Subject: the ring at the mouth of a spin dryer's bowl. An inflatable door seal presses on its inside, so the bore is 290 mm.

Measure from the ring's back face toward the door. At the back it is welded to the bowl, a 2 mm shell of 290 mm bore. The shell's axis is tilted 10° to the ring's, and its end is cut to meet the ring's flat back. In front, the ring is welded into a 298.2 mm hole in an upright face plate, which lies between 15 and 19 mm.

The seal touches the bore from 5 to 17 mm, with nitrogen at 1 bar. Its window, 284 mm across, swings in on a hinge. Water and warm nitrogen flow past, and the surface will be electropolished. All welded neighbours are 316L. We build 300 bowls a year.

Cut at 10°, the round shell meets the ring as an ellipse, 294 mm wide but 294 / cos 10° = 298.5 mm high outside. The back of the ring is therefore 304 mm across, which leaves at least 2.7 mm of land for the weld all round.

At 15 mm the outside steps down to 298 mm. The face plate sits against this shoulder, so ring and plate locate each other before welding. The lip ends at 20 mm, 1 mm proud of the plate.

The bore is straight for 18 mm, so the seal's whole track from 5 to 17 mm lies on the cylinder. The last 2 mm open to 292 mm, to ease the window in.

The ring is turned from a rolled ring of 316L, like the parts it is welded to. Gas pressure hardly loads it: 0.1 MPa × 145 / 4 gives under 4 MPa even in the thin lip.

CAD program (FreeCAD, mm):

```python
"""Mouth ring. z = 0 at its back; the lip stands 1 proud of the face plate"""

import FreeCAD as App
import Part
from FreeCAD import Vector

FACE_PLATE_Y, FACE_PLATE_T = 14, 4
BOWL_D = 290
MOUTH_Y, MOUTH_LIP_D, MOUTH_D = 33, 298, 304
MOUTH_SHOULDER, MOUTH_H = MOUTH_Y - FACE_PLATE_Y - FACE_PLATE_T, MOUTH_Y - FACE_PLATE_Y + 1
MOUTH_RIM = [(MOUTH_D / 2, 0), (MOUTH_D / 2, MOUTH_SHOULDER), (MOUTH_LIP_D / 2, MOUTH_SHOULDER), (MOUTH_LIP_D / 2, MOUTH_H)]
MOUTH_BORE = [(BOWL_D / 2, 0), (BOWL_D / 2, MOUTH_H - 2), (BOWL_D / 2 + 1, MOUTH_H)]


def half_section(*corners):
    """The section (r, z) of a turned piece."""
    points = [Vector(r, 0, z) for r, z in corners]
    return Part.Face(Part.makePolygon(points + points[:1]))


ring = half_section(*MOUTH_RIM, *reversed(MOUTH_BORE)).revolve(Vector(0, 0, 0), Vector(0, 0, 1), 360)

result = ring
Part.show(result)
```
